Feeder wires enter a 125 A panelboard through four terminals, three on copper phase bars and one on the neutral strap. One design serves all four. Sizes are in mm from midway between its two fixing threads, on the seat; y is up, z forward.

- Wire: 6 AWG to 2/0, 4.7 to 10.6 across, coming from below and clamped from the front with 13.5 N m.
- Seat: two 10-32 threads at x ±6.35, and a peg 4.9 wide and up to 2 high at y -14.5. The fixing screws' heads stand 4 high, washers included.
- A wire pushed right through must not foul those heads.
- The clamping torque must not turn the terminal on its seat.
- Room on the phase bars: a window 28 wide, from y 9 down to -29.
- Indoors, 80,000 a year.

An L-shaped section gives both the tang and the body, so the lug is sawn in 25 mm lengths from a 6061-T6 extrusion, then bored, tapped and tinned. At 25 x 35 mm it keeps 1.5 mm from the window all round.

- **Bore.** 12 mm takes 2/0 with 1.4 mm to spare, and a countersunk mouth leads the strands in. Its axis lies 20 mm above the seat, so a wire pushed through passes 4 mm above the screw heads on the 6 mm tang.
- **Binding thread.** 7/16-20 has 12 mm of metal above the bore, about nine turns. 13.5 N m presses with roughly 13.5 / (0.2 x 0.0111) = 6,100 N. The walls beside the bore carry this at 6,100 / (13 x 20) = 23 MPa.
- **Tang.** Between and beside its holes, 125 / ((25 - 2 x 5.3) x 6) = 1.4 A/mm².
- **Torque.** A blind hole under the body takes the peg. I estimate that peg and screws hold 15 N m; this is little reserve and has to be tested.

The model, in build123d:

```python
"""Lug. Mechanical lug with a two-hole tang; a peg under its body takes the torque of the binding screw. Origin: under the tang, between its holes"""

from collections import namedtuple
from math import radians, tan
from build123d import *

Thread = namedtuple("Thread", "d pitch drill")
INCH = 25.4
BINDING = Thread(11.11, INCH / 20, 9.9)  # 7/16-20
UNF10_CLEAR = 5.3
DRILL_POINT = 140
MOUTH_CHAMFER = 0.15
DRILL_RUN_ON = 1.6  # pitches of drilled hole under a blind thread
SIDES = (-1, 1)
PEG_HOLE = 5
PEG_HOLE_DEPTH = 2.5
LUG_WIDTH, LUG_HEIGHT, LUG_BODY, LUG_CORNER = 25, 38, 20, 1
TANG_LENGTH, TANG_T, LUG_HOLE_PITCH = 15, 6, 12.7
LUG_BORE, LUG_BORE_HEIGHT, LUG_LEAD_IN = 12, 20, 1
LUG_TAP_DEPTH = 21.5
LUG_PEG_OFFSET = 14.5  # from the tang's holes
BINDING_OFFSET = (TANG_LENGTH + LUG_BODY) / 2


def outline(points):
    """A face through the points; a third number is the radius at that corner."""
    points = [tuple(point) for point in points]
    if sum(a[0] * b[1] - a[1] * b[0] for a, b in zip(points, points[1:] + points[:1])) < 0:
        points.reverse()
    with BuildSketch(mode=Mode.PRIVATE) as shape:
        with BuildLine():
            Polyline(*[point[:2] for point in points], close=True)
        make_face()
        for x, y, radius in (point for point in points if any(point[2:])):
            fillet(shape.vertices().sort_by_distance((x, y))[0], radius)
    return shape.sketch.face()


def crosswise(section, x0, x1, mode=Mode.ADD):
    """Extrudes a section (y, z) from x0 to x1."""
    extrude(Plane.YZ.offset(x0) * section, amount=x1 - x0, dir=(1, 0, 0), mode=mode)


def holes(places, diameter):
    with Locations(*places):
        Hole(diameter / 2)


def blind_threads(places, thread, depth, point=DRILL_POINT):
    """Tapped holes with a chamfered mouth; the tap drill runs on under the thread."""
    major, minor, drilled = thread.d / 2, thread.drill / 2, depth + DRILL_RUN_ON * thread.pitch
    section = outline([(0, 0), (major + MOUTH_CHAMFER, 0), (major, -MOUTH_CHAMFER), (major, -depth), (minor, -depth), (minor, -drilled),
                       (0, -drilled - minor / tan(radians(point / 2)))])
    with BuildPart(mode=Mode.PRIVATE) as hole:
        revolve(Plane.XZ * section, Axis.Z)
    with Locations(*places):
        add(hole.part, mode=Mode.SUBTRACT)


def peg_hole(x, y):
    """The blind hole for a peg, in a foot that stands on z = 0."""
    with Locations((x, y, PEG_HOLE_DEPTH / 2)):
        Cylinder(PEG_HOLE / 2, PEG_HOLE_DEPTH, mode=Mode.SUBTRACT)


TANG_HOLES = [(s * LUG_HOLE_PITCH / 2, 0) for s in SIDES]
LUG_MOUTH = (0, -BINDING_OFFSET - LUG_BODY / 2, LUG_BORE_HEIGHT)


def lug_section():
    """The extrusion from which the lugs are sawn, in (y, z)."""
    heel, mouth = -TANG_LENGTH / 2, -TANG_LENGTH / 2 - LUG_BODY
    with BuildSketch(mode=Mode.PRIVATE) as section:
        add(outline([(-heel, 0), (-heel, TANG_T), (heel, TANG_T), (heel, LUG_HEIGHT), (mouth, LUG_HEIGHT), (mouth, 0)]))
        fillet(section.vertices(), LUG_CORNER)
    return section.sketch.face()


with BuildPart() as lug:
    crosswise(lug_section(), -LUG_WIDTH / 2, LUG_WIDTH / 2)
    holes(TANG_HOLES, UNF10_CLEAR)
    peg_hole(0, -LUG_PEG_OFFSET)
    with Locations(Location(LUG_MOUTH, (90, 0, 0))):
        CounterSinkHole(LUG_BORE / 2, LUG_BORE / 2 + LUG_LEAD_IN, counter_sink_angle=90)
    blind_threads([(0, -BINDING_OFFSET, LUG_HEIGHT)], BINDING, LUG_TAP_DEPTH)

result = lug.part
```
